This arm joins a heavy robot's elbow to its wrist. Datum: the elbow axis in the arm's middle plane; x forward, y left, z up.
- Elbow reducer, right side: flange face at y −160, pilot 270 reaching 60 inward, sixteen M12 on 298. Its inner side runs in oil; the rest of the arm stays dry.
- Elbow motor, left side: face at y 96, pilot 180, four M12 on 215. It drives the reducer through a shaft, 40 across where it enters the oil.
- Roll axis: 55 below the datum. Wrist reducer at x 865: pilot 190 reaching 42 inward, twelve M8 on 228.
- Tail face at x −170: a motor carrier on eight M8, 102 and 230 above and below the roll axis, 76 to each side, and on two 8 mm dowels, one 166 above and 74 left, one 166 below and 74 right. Shafts and belts pass through. The belts' two idlers, each on an M8, seat at x −134: one 105.5 above the roll axis and 24 right, one 105.5 below and 24 left.
- A steel shaft's rear bearing, 75 × 16, sits ahead of x −140 and enters from the nose.
- Cables: a guard on two M8 a side, at x −128 and −96, y ±92, z −298; two clamps and a coupler on the left, on M8 at x 400, 520 and 640, y 130, level with the roll axis.
- Zeroing gauges on the neighbours feel two notches in this arm's underside, at (40, −138, −181) and (850, 0, −181).
- Peak loads: 12 kN m bending at the elbow, 2.8 kN m twist.
- 400 a year, without dies.

The arm hangs far out, so it is aluminium, A356, sand cast round one core. The tube is nearly oval with 11 mm walls. At x 360 the peak moment is 12 × 860 / 1,220 = 8.5 kN m, and the section modulus of about 580,000 mm³ brings that to 15 MPa.

A closed boss on the right forms the elbow's oil room, with a lip seal where the input shaft enters and a plug above and below. The tail has a 510 by 104 opening for shafts and belts, crossed by a bridge 24 thick that holds the rear bearing.

That bearing's seat is 18.5 long for a 16 ring. Warmed by 30 K, aluminium outgrows the steel shaft by about 0.3 mm over the arm's length, so the ring must slide. A cored funnel, 86 wide at its mouth, leads it in from the nose.

The four main joint faces carry 4 mm of stock and are milled from both sides and both ends.

The part in CadQuery (millimetres):

```python
"""Forearm."""

import math
import cadquery as cq

FORE, AFT, LEFT, RIGHT, UP, DOWN = (1, 0, 0), (-1, 0, 0), (0, 1, 0), (0, -1, 0), (0, 0, 1), (0, 0, -1)
PITCH = {8: 1.25, 12: 1.75}  # ISO 261 coarse threads
STOCK = 4  # left on castings wherever they are machined
PLAY = 0.04  # comes off made pilots and running shafts; motors and reducers come to size, so their bores take it


def facing(origin, way, across=None):
    """A plane through origin that looks along way."""
    return cq.Plane(origin, across or (LEFT if way[0] else FORE), way)


def offset(plane, z, x=0, y=0):
    """The plane moved by z along its normal, and by x and y within itself."""
    return cq.Plane(plane.toWorldCoords((x, y, z)), plane.xDir, plane.zDir)


def polar(radius, angle):
    return radius * math.cos(math.radians(angle)), radius * math.sin(math.radians(angle))


def circle_of(d, count, start=0.0):
    return [polar(d / 2, start + 360 * k / count) for k in range(count)]


def corners(w, h):
    return [(x * w / 2, y * h / 2) for x, y in ((1, 1), (-1, 1), (-1, -1), (1, -1))]


def outline(points):
    """A sketch through corners (x, y), or (x, y, radius) where the corner is rounded."""
    turn = sum(a[0] * b[1] - b[0] * a[1] for a, b in zip(points, [*points[1:], points[0]]))
    loop = [p[:2] for p in points[::1 if turn > 0 else -1]]
    shape = cq.Sketch().polygon([*loop, loop[0]])
    for x, y, radius in (p for p in points if len(p) == 3):
        shape = shape.reset().vertices(cq.selectors.NearestToPointSelector((x, y, 0))).fillet(radius)
    return shape.reset()


def panel(w, h, radius):
    return cq.Sketch().rect(w, h).vertices().fillet(radius).reset()


def spin(profile, plane):
    """Revolves corners (radius, z) about the plane's normal."""
    across = cq.Plane(plane.origin, plane.xDir, -plane.yDir)
    return cq.Workplane(across).placeSketch(outline(profile)).revolve(360, (0, 0, 0), (0, 1, 0))


CENTRE = [(0, 0)]


def holes(face, spots, d, depth, tap=0, tap_depth=0):
    """Cutters for like holes in one face; the face looks out of the metal."""
    r = d / 2
    mouth = [(tap / 2, 0), (tap / 2, -tap_depth), (r, -tap_depth)] if tap else [(r, 0)]
    profile = [(0, 0), *mouth, (r, -depth), (0, -depth - 0.6 * r)]
    return cq.Compound.makeCompound([spin(profile, offset(face, 0, x, y)).val() for x, y in spots])


def tapped(face, spots, size, depth, pitch=0, drilled=0):
    """Tapped holes, drilled three pitches deeper than the thread."""
    pitch = pitch or PITCH[size]
    return holes(face, spots, round(size - pitch + 0.01, 1), drilled or depth + 3 * pitch, size, depth)


def seat(floor, d, depth, lead=0):
    """The cutter of a machined round face or bore: its floor, diameter and depth, and the lead-in chamfer of a fit."""
    r = d / 2
    mouth = [(r, depth - lead), (r + lead, depth)] if lead else [(r, depth)]
    return spin([(0, 0), (r, 0), *mouth, (0, depth)], floor)


OIL_PLUG = (16, 10)  # DIN 906: the taper seals in the thread, and needs no spot face
OIL_PORTS = {"fill": 1, "drain": -1}  # on top and underneath

LINK_L = 1350
LINK_Y3 = -230  # the link arm's flange face
LINK_A3 = facing((LINK_L, LINK_Y3, 0), LEFT)
FOREARM_L, A4_DROP = 1220, 55
LIMITS = {"A3": (0, 155)}

MAIN_MOTOR = {"pilot": 180, "circle": 215}
WRIST_MOTOR = {"shaft_l": 50}
REDUCER = {
    "A3": {"pilot": 270, "length": 135, "flange_at": 60, "case_spots": circle_of(298, 16, 11.25)},
    "A4": {"pilot": 190, "case_spots": [polar(114, side + a) for side in (90, 270) for a in range(-50, 51, 20)]},
}
RECESS = {"A3": 5}  # how deep the carrier sits in its pilot

STOP = {"A3": {"middle": 270, "lug": 224}}  # the lug's angle at half travel, and how far out it ends
STOP_LUG = {"A3": cq.Location(LINK_A3) * cq.Location((0, 0, 0), (0, 0, 1), abs(sum(LIMITS["A3"])) / 2 - STOP["A3"]["middle"])}
ZERO = {"A3": 90}  # the angle at which the axis is zeroed: a gauge cartridge on one link feels for a notch in the other
HOLDER_T = 6
HOLDER_REACH = 82
HOLDER = {  # the pads of the holders that reach across a joint: on the link arm's lug and the fork
    "A3": STOP_LUG["A3"] * cq.Location(facing((STOP["A3"]["lug"], 0, 10), FORE, UP)),
    "A4": cq.Location(facing((-288, 0, -136), DOWN, AFT)),
}
GAUGE = {axis: pad * cq.Location((HOLDER_REACH, 0, HOLDER_T)) for axis, pad in HOLDER.items()}  # where each cartridge stands


def notch(axis, below, link):
    """The face of the notch so far below a cartridge; link: where its link stands at ZERO, seen from the cartridge's."""
    return cq.Plane(link.inverse * GAUGE[axis] * cq.Location((0, 0, 1 - below)))


BELT_PITCH = 5
BELT_BACK = 1.2
TAIL_PULLEY = 48
BELT_SPARE = 10  # each belt is so much longer than the way round its pulleys; an idler takes that up
IDLER_D = 32
IDLER_THROW = 3
IDLER_FOOT = 6


def pitch_radius(teeth):
    return teeth * BELT_PITCH / (2 * math.pi)


def belt_dip(teeth, span, spare):
    """The idler's centre, where it bends a strand in."""
    radii = pitch_radius(teeth) + IDLER_D / 2 + BELT_BACK

    def straight(slope):
        return (span / 2 - radii * math.sin(slope)) / math.cos(slope)

    slope = min((k / 10000 for k in range(8000)), key=lambda a: abs(2 * (straight(a) + radii * a) - span - spare))
    return -span / 2, radii * math.cos(slope) - straight(slope) * math.sin(slope)


def idler_seat(belt, teeth, span):
    x, y = belt_dip(teeth, span, BELT_SPARE)
    return offset(belt, -IDLER_FOOT, x - IDLER_THROW, y)


TAIL_X, NOSE_X = -170, 865
FOREARM_ROWS = [(TAIL_X - STOCK, -338, 228, 88, 5), (-100, -334, 222, 88, 5), (40, -292, 186, 89, 4.5), (200, -236, 126, 98, 3.2), (360, -200, 88, 116, 2.3), (560, -184, 74, 123, 2), (NOSE_X - 20, -175, 65, 120, 2)]
FOREARM_WALL = 11
A4_AXIS = facing((0, 0, -A4_DROP), FORE)
NOSE_RING = [(0, NOSE_X - 70), (116, NOSE_X - 70), (125, NOSE_X - 34, 30), (125, NOSE_X + STOCK), (0, NOSE_X + STOCK)]
A3_INPUT_Y = LINK_Y3 - RECESS["A3"] + REDUCER["A3"]["length"]
A3_SEAT = facing((0, A3_INPUT_Y - REDUCER["A3"]["flange_at"], 0), RIGHT)
A3_BOSS_R, MOTOR3_PAD_R = 165, 132
MOTOR3 = facing((0, 96, 0), LEFT)
A3_SEAL = (40, 62, 7)  # DIN 3760; the input shaft's key passes through its lip
A3_OIL_ROOM = [(0, 50), (131, 50), (131, -46), (150, -46, 2), (150, -70, 4), (134, -70), (128, -66), (24, -66), (24, -100), (0, -100)]  # both ports open into its gutter, behind the reducer
TAIL = facing((TAIL_X, 0, -A4_DROP), AFT, UP)
TAIL_OPENING = (510, 104, 45)
TAIL_SCREWS = [(u, side * 76) for u in (-230, -102, 102, 230) for side in (1, -1)]
TAIL_DOWELS = [(166, 74), (-166, -74)]
BULKHEAD_X = -140  # carries the rear bearing of the drive shafts and the two idlers
BULKHEAD_HOLE = [(0, 0), (33, 0), (33, -44), (43, -54), (43, -70), (0, -70)]  # cored, from the tail; its funnel leads that bearing in from the nose
MOTOR_PITCH, SPACER_L = 205, 45
WRIST_MOTOR_AT = {"A4": (MOTOR_PITCH, 20), "A5": (-MOTOR_PITCH, 20 + SPACER_L)}  # each motor's place above the A4 axis, and how far its face stands behind the tail
PULLEY_X = {axis: TAIL_X - at[1] + WRIST_MOTOR["shaft_l"] for axis, at in WRIST_MOTOR_AT.items()}  # the tail pulleys' front faces
TAIL_BELT = {axis: facing((x, 0, -A4_DROP), AFT, (0, 0, -WRIST_MOTOR_AT[axis][0])) for axis, x in PULLEY_X.items()}
TAIL_IDLER_SEAT = {axis: offset(idler_seat(plane, TAIL_PULLEY, MOTOR_PITCH), PULLEY_X[axis] - PULLEY_X["A4"]) for axis, plane in TAIL_BELT.items()}
GUARD_X, GUARD_Z, GUARD_Y, GUARD_SCREWS = -112, -298, 92, [(-16, 0), (16, 0)]  # pads for the cable guard
GUARDS = [facing((GUARD_X, GUARD_Y, GUARD_Z), LEFT), facing((GUARD_X, -GUARD_Y, GUARD_Z), RIGHT)]
FOREARM_CLAMPS = [facing((x, 130, -A4_DROP), LEFT) for x in (400, 520, 640)]  # two clamps, and between them the coupler where the tong's lead plugs in
A3_NOTCH = notch("A3", 46, cq.Location((LINK_L, 0, 0)) * cq.Location((0, 0, 0), (0, 1, 0), ZERO["A3"]))
A4_NOTCH = notch("A4", 17, cq.Location((-FOREARM_L, 0, A4_DROP)))
FOREARM_SEATS = [
    seat(A3_SEAT, 344, 6),
    seat(offset(A3_SEAT, -48), REDUCER["A3"]["pilot"] + PLAY, 48, 1),
    seat(offset(A3_SEAT, -74), A3_SEAL[1], 8, 1),
    seat(MOTOR3, 2 * MOTOR3_PAD_R + 6, 8),
    seat(offset(MOTOR3, -5), MAIN_MOTOR["pilot"] + PLAY, 5, 1),
    seat(offset(A4_AXIS, NOSE_X), 260, 6),
    seat(offset(A4_AXIS, NOSE_X - 44), REDUCER["A4"]["pilot"] + PLAY, 44, 1),
    seat(offset(TAIL, TAIL_X - BULKHEAD_X - 22), 75, 22, 1),  # bored H7 through to the funnel; the bearing floats in it as the arm warms
    *(seat(floor, 36, 7) for floor in TAIL_IDLER_SEAT.values()),
]
FOREARM_HOLES = [
    *(tapped(face, GUARD_SCREWS, 8, 30) for face in GUARDS),
    *(tapped(face, CENTRE, 8, 26) for face in FOREARM_CLAMPS),
    *(tapped(facing((0, -104, side * (A3_BOSS_R + 3)), (0, 0, side)), CENTRE, OIL_PLUG[0], 23, 1.5, drilled=26) for side in OIL_PORTS.values()),
    holes(A3_NOTCH, CENTRE, 6, 2.5),
    holes(A4_NOTCH, CENTRE, 6, 2.5),
    tapped(facing((640, -123, -A4_DROP), RIGHT), CENTRE, 8, 18),  # clamps the casting and is plugged afterwards
    holes(offset(TAIL, TAIL_X - BULKHEAD_X), [*corners(76, 84), *corners(124, 36)], 9, 26),  # through the bearing bridge; they bolt the casting down while its ends are bored
    tapped(A3_SEAT, REDUCER["A3"]["case_spots"], 12, 28),
    tapped(MOTOR3, circle_of(MAIN_MOTOR["circle"], 4, 45), 12, 22),
    tapped(offset(A4_AXIS, NOSE_X), REDUCER["A4"]["case_spots"], 8, 22),
    tapped(TAIL, TAIL_SCREWS, 8, 17),
    holes(TAIL, TAIL_DOWELS, 8, 11.7),  # reamed
    *(tapped(face, CENTRE, 8, 21) for face in TAIL_IDLER_SEAT.values()),
]


def section(x, y0, y1, high, full):
    """The outline across X at x: y0 to y1 wide, high to each side of the parting plane, with 2.5 degrees of draft. full: 2 is round, 6 nearly square."""
    y, half, count, edges = (y0 + y1) / 2, (y1 - y0) / 2, 18, []
    lean, flat = min(math.tan(math.radians(2.5)) * high, 0.5 * half), max(half - high, 0) ** 2 / half
    turns = [k * math.pi / 400 for k in range(201)]
    quarter = [(flat + (half - flat - lean * math.sin(t) ** (2 / full)) * abs(math.cos(t)) ** (2 / full), high * math.sin(t) ** (2 / full)) for t in turns[:-1]] + [(0, high)]
    fine = quarter + [(-u, v) for u, v in quarter[-2::-1]]
    run = [0]
    for a, b in zip(fine, fine[1:]):
        run.append(run[-1] + math.hypot((b[0] - a[0]) / half, (b[1] - a[1]) / high))
    points = [fine[0]]
    for k in range(1, count):
        s = run[-1] * k / count
        i = sum(r <= s for r in run) - 1
        points.append([a + (b - a) * (s - run[i]) / (run[i + 1] - run[i]) for a, b in zip(fine[i], fine[i + 1])])
    points.append(fine[-1])
    for side in (1, -1):
        ways = [cq.Vector(0, -lean, way * side * high) * (run[-1] / count) for way in (1, -1)]
        spots = [cq.Vector(x, y + u, side * v) for u, v in points]
        edges.append(cq.Edge.makeSpline(spots, tangents=ways, parameters=[float(k) for k in range(count + 1)], scale=False))
    return cq.Wire.assembleEdges(edges)


def even(rows, count):
    """Rows at even steps, on curves that pass through the given ones and never overshoot them."""
    steps = [math.hypot(b[0] - a[0], max(abs(v - u) for u, v in zip(a[1:4], b[1:4]))) for a, b in zip(rows, rows[1:])]
    rates = [[(v - u) / h for u, v in zip(a, b)] for a, b, h in zip(rows, rows[1:], steps)]
    slopes = [rates[0], *([2 * p * q / (p + q) if p * q > 0 else 0 for p, q in zip(a, b)] for a, b in zip(rates, rates[1:])), rates[-1]]
    out = []
    for i in range(count):
        s, k = i * sum(steps) / (count - 1), 0
        while k < len(steps) - 1 and s > steps[k]:
            s, k = s - steps[k], k + 1
        t, h = s / steps[k], steps[k]
        out.append([(1 + 2 * t) * (1 - t) ** 2 * a + t * (1 - t) ** 2 * h * p + t * t * (3 - 2 * t) * b + t * t * (t - 1) * h * q for a, b, p, q in zip(rows[k], rows[k + 1], slopes[k], slopes[k + 1])])
    return out


def inset(rows, wall):
    return [(x, y0 + wall, y1 - wall, high - wall, full) for x, y0, y1, high, full in rows]


def sculpt(rows, count):
    """A smooth body along X through rows (x, y0, y1, high, full), parted in the XZ plane."""
    upright = cq.Location(cq.Plane.named("XZ"))
    return cq.Workplane(obj=cq.Solid.makeLoft([section(*row).moved(upright) for row in even(rows, count)]))


def boss(d, plane, length):
    """A round boss that ends in the plane and widens with its draft behind it."""
    return spin([(0, 0), (d / 2, 0), (d / 2 + length * 0.035, -length), (0, -length)], plane)


def pad(face, w, h, radius, length, draft):
    """A rounded pad that ends in the face and widens with its draft behind it."""
    spread = length * math.tan(math.radians(draft))
    foot = panel(w + 2 * spread, h + 2 * spread, radius + spread).moved(cq.Location((0, 0, -length)))
    return cq.Workplane(face).placeSketch(panel(w, h, radius), foot).loft()


def blend(body, y0, y1, radius):
    """Rounds the crease round a boss at the A3 axis; the crease lies between y0 and y1."""

    def crease(edge):
        box = edge.BoundingBox()
        return box.xmax < 200 and box.ymin > y0 and box.ymax < y1

    return body.edges().filter(crease).fillet(radius)


def forearm_skin():
    skin = sculpt(FOREARM_ROWS, 20).union(spin(NOSE_RING, A4_AXIS))
    skin = blend(skin.union(boss(2 * A3_BOSS_R, offset(A3_SEAT, STOCK), 120)), -160, -45, 6)
    skin = blend(skin.union(boss(2 * MOTOR3_PAD_R, offset(MOTOR3, STOCK), 40)), 61, 99, 3)
    for face in GUARDS:
        skin = skin.union(pad(face, 64, 30, 8, 22, 10))
    for face in FOREARM_CLAMPS:
        skin = skin.union(boss(36, face, 20))
    ridge = facing(A3_NOTCH.toWorldCoords((-12, 0, -15.3)), RIGHT, A3_NOTCH.zDir)
    return skin.union(pad(ridge, 30, 24, 6, 70, 1.5))


def forearm_room():
    return (
        sculpt(inset(FOREARM_ROWS, FOREARM_WALL), 20)
        .cut(cq.Workplane(offset(TAIL, -24)).rect(700, 300).extrude(40))  # tail flange
        .cut(cq.Workplane(offset(A4_AXIS, NOSE_X - 46)).circle(150).extrude(60))  # nose flange
        .cut(cq.Workplane(A3_SEAT).circle(A3_BOSS_R - 3).extrude(-88))  # floor of the A3 oil room
        .cut(cq.Workplane(MOTOR3).circle(MOTOR3_PAD_R - 5).extrude(-33))
        .union(cq.Workplane(offset(TAIL, -28)).placeSketch(panel(*TAIL_OPENING)).extrude(80))
        .cut(cq.Workplane(offset(TAIL, TAIL_X - BULKHEAD_X)).rect(256, 300).extrude(-24))  # bearing bridge
        .union(spin(BULKHEAD_HOLE, TAIL))
        .union(cq.Workplane(offset(A4_AXIS, NOSE_X)).circle(REDUCER["A4"]["pilot"] / 2 - STOCK).extrude(60, both=True))
        .union(spin(A3_OIL_ROOM, A3_SEAT))
        .union(cq.Workplane(MOTOR3).circle(35).extrude(50, both=True))
    )


forearm = forearm_skin().cut(forearm_room())
forearm = forearm.cut(cq.Workplane(TAIL).rect(900, 900).extrude(2 * STOCK))
for cutter in (*FOREARM_SEATS, *FOREARM_HOLES):
    forearm = forearm.cut(cutter)

result = forearm
```
